Under a round hatch in an underwater vehicle's flank sit a charging socket, a data socket and a power plug. We need the plate that holds them.

Measure from the hatch's centre line, on the plate's outer face, which lies 52 mm below the hull's surface. The only support is an aluminium bulkhead whose face is 61.65 mm forward. The opening is 112 mm across. The hatch stands on two round posts of 16 mm, 44 mm fore and aft of centre, each held by an M6 screw.

Every socket has an M20 x 1.5 thread 18 mm long, a hexagon of 27 mm across flats, and a lead that plugs in from behind. Gloved hands must reach each one. Allow a push of 200 N on any of them. The space floods with seawater. Yearly need: four.

With support at one edge only, the plate is a short cantilever. A push of 200 N on the farthest socket acts 84 mm from the bulkhead. Over a section 90 mm wide and 12.7 mm thick that gives 7 MPa, so 6061 plate welded along its fore edge is ample.

The three sockets stand on a circle of 26 mm radius, one at the top and two below. Their centres are 45 mm apart, which leaves nearly 14 mm between the hexagons' corners. The lower two still clear the hatch's posts by about 1.5 mm.

The 12.7 mm thickness gives eight turns of M20 x 1.5 and lets the sockets' inner ends stand out behind for their plugs. The outline is a plain rectangle cut by laser. The three large threads and the two M6 for the hatch are tapped through in a jig, so no nuts are needed behind the plate.

CAD program (FreeCAD, mm):

```python
"""Socket plate. It holds the charging and data sockets and the power plug under the hatch; its outer face is z = 0. x runs aft and y downward from the hatch's centre, so that the charging socket, at 270 degrees, is the top one."""

import math
import FreeCAD as App
import Part
from FreeCAD import Vector

PLATE = 12.7
HATCH_X = 3812
HATCH_R = 55
HATCH_SCREW = 44
SOCKET_PLATE_WIDTH = 90
SOCKET_CIRCLE_R = 26
BULKHEAD_X = (740, 1075, 3744)


def sin(degrees):
    return math.sin(math.radians(degrees))


def cos(degrees):
    return math.cos(math.radians(degrees))


def circle_of(r, angles, z=0):
    """Places on a circle about z; angles is a list or a count."""
    angles = [360 * k / angles for k in range(angles)] if isinstance(angles, int) else angles
    return [Vector(r * cos(a), r * sin(a), z) for a in angles]


def tapped_through(at, m, thickness):
    return Part.makeCylinder(m / 2, thickness + 2, at - Vector(0, 0, thickness + 1))


SERVICE_SOCKETS = dict(zip(("Charging socket", "Data socket", "Power plug"), circle_of(SOCKET_CIRCLE_R, (270, 30, 150))))

fore = BULKHEAD_X[2] + PLATE / 2 - HATCH_X
plate = Part.makeBox(HATCH_R - fore, SOCKET_PLATE_WIDTH, PLATE, Vector(fore, -SOCKET_PLATE_WIDTH / 2, -PLATE))
plate = plate.cut([*(tapped_through(p, 20, PLATE) for p in SERVICE_SOCKETS.values()), *(tapped_through(Vector(side * HATCH_SCREW, 0, 0), 6, PLATE) for side in (-1, 1))])

result = plate
Part.show(result)
```
